- Makes a finished recess round the head lamp in a robot's front panel, and hides what lies behind.
- All depths are from the panel's rear face, going inward.
- Panel: 3 mm ASA, with an opening of 128 x 47 mm, corners 20 mm.
- Lamp: 110 x 40 mm, corners 15 mm, centred in the opening, its lens 6 mm deep. It is fixed to a carrier 32 mm deep and stays there when the panel comes off.
- The light must not be cut off by the recess.
- Rain, sun, and stones from the road; otherwise no load.
- 50 a year.

The panel has to lift off over the lamp, so the bezel is fixed to the panel and the lamp only passes through it. The opening in its floor is 111 x 41 mm, 0.5 mm larger than the lamp on every side.

The floor's front lies 9 mm deep, so the lens stands 3 mm proud of it and the floor's edge shades nothing. The panel's front edge does stand 9 mm ahead of the lens, 3.5 mm outside it above and below and 9 mm at the sides. From the lens's rim, light is therefore free up to 21 degrees up and down and 45 degrees sideways. That passes the main beam of a usual head lamp and cuts only stray light; a lamp with a wider beam would need a larger opening or a lens further forward. The recess has the same 128 x 47 mm and 20 mm corners as the panel's opening, so the wall runs on from the panel's edge without a step.

A flange of 148 x 67 mm gives a bonding face 10 mm wide round the opening. Walls, floor and flange are all 2 mm, enough for a piece that carries nothing. With one per robot I print it in PA12 powder and colour it to match the panel; a formed one would need a tool and a second cut for the opening, and its wall would come out uneven.

The model, in build123d:

```python
"""Lamp bezel."""

from build123d import *

LAMP_PORT = (128, 47)
LAMP_BODY = (110, 40, 15)
size = LAMP_PORT
r = 20
depth = 9
opening = (LAMP_BODY[0] + 1, LAMP_BODY[1] + 1, LAMP_BODY[2])

w, h = size
with BuildPart() as part:
    with BuildSketch():
        RectangleRounded(w + 20, h + 20, r + 10)
    extrude(amount=-2)
    with BuildSketch():
        RectangleRounded(w + 4, h + 4, r + 2)
    extrude(amount=-depth - 2)
    with BuildSketch():
        RectangleRounded(w, h, r)
    extrude(amount=-depth, mode=Mode.SUBTRACT)
    if opening:
        with BuildSketch():
            RectangleRounded(*opening)
        extrude(amount=-depth - 2, mode=Mode.SUBTRACT)

result = part.part
```
